- Final gear and output shaft of a micro servo; a horn is screwed onto it.
- Datum: underside of its wheel, z 0, on the axis, z up, mm.
- Driven by a hardened pinion: 10 teeth, module 0.3, 25 degrees, shift +0.15, at 6.3, teeth up to z 2.55; ratio 3.2.
- Bearing above: plastic bore 4.0, from a thrust face at z 2.55 to z 4.85.
- Below: a steel spindle, head 2.02 across and 2.4 long, is pressed in from the underside.
- Room for the wheel: radius 5.2.
- Horn: 20-tooth spline, 3.9 over the teeth, M2 screw from the top; clear of the housing above z 5.25.
- At stall: 0.245 N m, and 24.5 N sideways at the tip. Fitting a horn: 50 N down.
- 200,000 a year.

Wheel, journal and spline are one piece of brass C360, so the full torque crosses no joint. The stem is turned from bar, then the spline is shaped and the wheel hobbed.

The wheel has 32 teeth and fills the height under the thrust face, 2.4 mm. At stall the tooth force is 245 / 4.8 = 51 N, about 51 / (2.4 x 0.3 x 0.4) = 177 MPa. That is some 0.6 of yield, though the hard pinion will still bed in its contact marks.

The journal is 3.94 mm, 0.06 mm under the bore, with a 0.15 mm fillet where it meets the wheel. Above it the neck narrows to 3.4 mm, below the spline's 3.5 mm root, so the shaping tool has somewhere to end its stroke. The spline runs from 5.5 to 8.25 mm.

Inside, 4 mm of M2 thread comes from the top and a 2.0 mm socket for the spindle from below.

The model, in CadQuery:

```python
"""Output gear."""

import math
import cadquery as cq

BREAK = 0.1
SHORT_LEAD_IN = 0.2

MODULE, TEETH, SHIFT = 0.3, 32, -0.15
PRESSURE_ANGLE = 25  # teeth this stout keep the brass output wheel at about 0.6 of its yield in bending
THINNING = 0.012  # its share of the mesh's backlash, to which the bearings add their play
ADDENDUM, DEDENDUM = 1.0, 1.25
PITCH_D = MODULE * TEETH
TIP_D = PITCH_D + 2 * MODULE * (ADDENDUM + SHIFT)
ROOT_D = PITCH_D - 2 * MODULE * (DEDENDUM - SHIFT)

JOURNAL_PLAY = 0.06
OUTPUT_FACE, OUTPUT_H = 2.4, 8.25
JOURNAL_BORE, JOURNAL_TOP, JOURNAL_FILLET = 4.0, 5.05, 0.15
JOURNAL_D = JOURNAL_BORE - JOURNAL_PLAY
SPLINE_TEETH, SPLINE_D, SPLINE_ROOT_D, SPLINE_LAND = 20, 3.9, 3.5, 0.1  # 20-tooth micro servo spline
SPLINE_FROM, SPLINE_CHAMFER, SPLINE_UNDER_CHAMFER, NECK_D = 5.5, 0.4, 0.15, 3.4
HORN_THREAD_D = 2
HORN_THREAD_L = 4
TAP_DRILL_D = 1.6
SOCKET_D, SPINDLE_HEAD_H = 2.0, 2.4  # the spindle's seat in the output gear


def polar(radius, angle):
    return radius * math.cos(angle), radius * math.sin(angle)


def gear_outline():
    """Involute teeth, the first of them on +x."""
    pressure = math.radians(PRESSURE_ANGLE)
    base, tip, root = PITCH_D / 2 * math.cos(pressure), TIP_D / 2, ROOT_D / 2
    middle, pitch = (root + tip) / 2, 2 * math.pi / TEETH
    at_base = (math.pi / 2 + 2 * SHIFT * math.tan(pressure) - THINNING / MODULE) / TEETH + math.tan(pressure) - pressure

    def half_tooth(radius):
        roll = math.acos(base / radius)
        return at_base - math.tan(roll) + roll

    outline = cq.Workplane("XY").moveTo(*polar(root, -half_tooth(root)))
    for k in range(TEETH):
        a = k * pitch
        outline = (
            outline
            .threePointArc(polar(middle, a - half_tooth(middle)), polar(tip, a - half_tooth(tip)))
            .threePointArc(polar(tip, a), polar(tip, a + half_tooth(tip)))
            .threePointArc(polar(middle, a + half_tooth(middle)), polar(root, a + half_tooth(root)))
            .threePointArc(polar(root, a + pitch / 2), polar(root, a + pitch - half_tooth(root)))
        )
    return outline.close()


def spline_corners():
    pitch, land = 2 * math.pi / SPLINE_TEETH, SPLINE_LAND / SPLINE_D
    tooth = [(SPLINE_ROOT_D, land - pitch / 2), (SPLINE_D, -land), (SPLINE_D, land), (SPLINE_ROOT_D, pitch / 2 - land)]
    return [polar(d / 2, k * pitch + a) for k in range(SPLINE_TEETH) for d, a in tooth]


def output_stem():
    """Outside of journal, neck and spline as (radius, z), from the wheel's face up."""
    journal, neck, spline = JOURNAL_D / 2, NECK_D / 2, SPLINE_D / 2
    return [
        (journal, OUTPUT_FACE), (journal, JOURNAL_TOP - SHORT_LEAD_IN), (journal - SHORT_LEAD_IN, JOURNAL_TOP), (neck, JOURNAL_TOP), (neck, SPLINE_FROM),
        (spline - SPLINE_UNDER_CHAMFER, SPLINE_FROM), (spline, SPLINE_FROM + SPLINE_UNDER_CHAMFER), (spline, OUTPUT_H - SPLINE_CHAMFER), (spline - SPLINE_CHAMFER, OUTPUT_H),
    ]


stem = (
    cq.Workplane("XZ")
    .polyline([(0, OUTPUT_FACE), *output_stem(), (0, OUTPUT_H)])
    .close()
    .revolve(360, (0, 0), (0, 1))
)
spline_gaps = (
    cq.Workplane("XY", origin=(0, 0, SPLINE_FROM))
    .circle(SPLINE_D)
    .polyline(spline_corners())
    .close()
    .extrude(OUTPUT_H - SPLINE_FROM)
)

gear = (
    gear_outline()
    .extrude(OUTPUT_FACE)
    .union(stem)
    .edges()
    .filter(lambda e: e.IsClosed() and abs(e.Center().z - OUTPUT_FACE) < 1e-4)
    .fillet(JOURNAL_FILLET)
    .cut(spline_gaps)
)
gear = gear.faces(">Z").workplane().hole(TAP_DRILL_D)
gear = gear.faces(">Z").workplane().cskHole(HORN_THREAD_D, HORN_THREAD_D + 2 * SHORT_LEAD_IN, 90, HORN_THREAD_L)
gear = gear.faces("<Z").workplane().cskHole(SOCKET_D, SOCKET_D + 2 * BREAK, 90, SPINDLE_HEAD_H)

result = gear
```
